- The pin on which a motorcycle's brake lever turns, between the two ears of an aluminium fork.
- Datum: the middle of the fork's slot; z up, mm.
- Upper ear: 9 mm hole from z 5 to 10.3, with a 12 mm spot face on top.
- Lever hub: 9 mm hole, 9.8 thick, centred on the datum.
- Lower ear: 9 mm hole down to a floor at z −6.5, a 6.2 mm relief to z −8, then an M6 × 1 thread to z −13.5. A 3 mm thin nut locks against its underside at 6 Nm.
- The lever must stay free however hard bolt and nut are tightened.
- Load across the middle: 1.15 kN at every hard stop, 2 kN at the brake's proof pressure.
- Rain and salt; 20,000 a year.

Tightening must not close the fork, so this is a shoulder bolt. Its 8.9 mm shank is 17.2 mm long and seats on the floor in the lower ear. The head then stays 0.4 mm above the upper ear.

The lock nut's 6 Nm pulls with about 6 / (0.2 × 0.006) = 5 kN. Over the shoulder's 26.5 mm² that is 190 MPa on the aluminium, a reason not to exceed that torque.

The thick shank spreads the lever's load: 2,000 / (8.9 × 9.8) = 23 MPa in the hub. In the lower ear it bears over only 1.3 mm, at roughly 100 MPa.

The thread is 11.5 mm long and ends 1.5 mm beyond the nut. The head is a 10 mm hexagon with a domed top.

At this volume the bolt is cold headed from 23MnB4 steel and its thread rolled. It is hardened to class 10.9, zinc plated and baked.

CAD program (CadQuery, mm):

```python
"""Pivot bolt. A shoulder bolt with a domed hexagon head.

The solid's origin is under the head, 10.7 mm above the middle of the fork's slot.
"""

import math

import cadquery as cq

EAR_TOP = 10
SLOT = 10
PIVOT = 9
PIVOT_THREAD = 6
HEAD_BOSS = 0.3
PILOT_Z = -SLOT / 2 - 1.5  # the bolt's shank enters the lower ear and seats on this floor
HEAD_AF, HEAD_R, HEAD_H, HEAD_DOME = 10, 5.9, 6, 2.6
SHANK, SHANK_EDGE, BOLT_THREAD, HEAD_GAP = PIVOT - 0.1, 0.2, 11.5, 0.4
HEAD_SEAT = EAR_TOP + HEAD_BOSS
SHOULDER = HEAD_SEAT + HEAD_GAP - PILOT_Z

tip = -SHOULDER - BOLT_THREAD
dome_radius = (HEAD_R**2 + HEAD_DOME**2) / (2 * HEAD_DOME)

hexagon = (
    cq.Workplane("XY")
    .polygon(6, HEAD_AF / math.cos(math.radians(30)))
    .extrude(-tip, both=True)
)

bolt = (
    cq.Workplane("XZ")
    .polyline([
        (0, tip),
        (PIVOT_THREAD / 2 - 0.6, tip),
        (PIVOT_THREAD / 2, tip + 0.6),
        (PIVOT_THREAD / 2, -SHOULDER),
        (SHANK / 2 - SHANK_EDGE, -SHOULDER),
        (SHANK / 2, -SHOULDER + SHANK_EDGE),
        (SHANK / 2, 0),
        (HEAD_R, 0),
        (HEAD_R, HEAD_H - HEAD_DOME),
    ])
    .radiusArc((0, HEAD_H), -dome_radius)
    .close()
    .revolve(360, (0, 0, 0), (0, 1, 0))
    .intersect(hexagon)
)

result = bolt
```
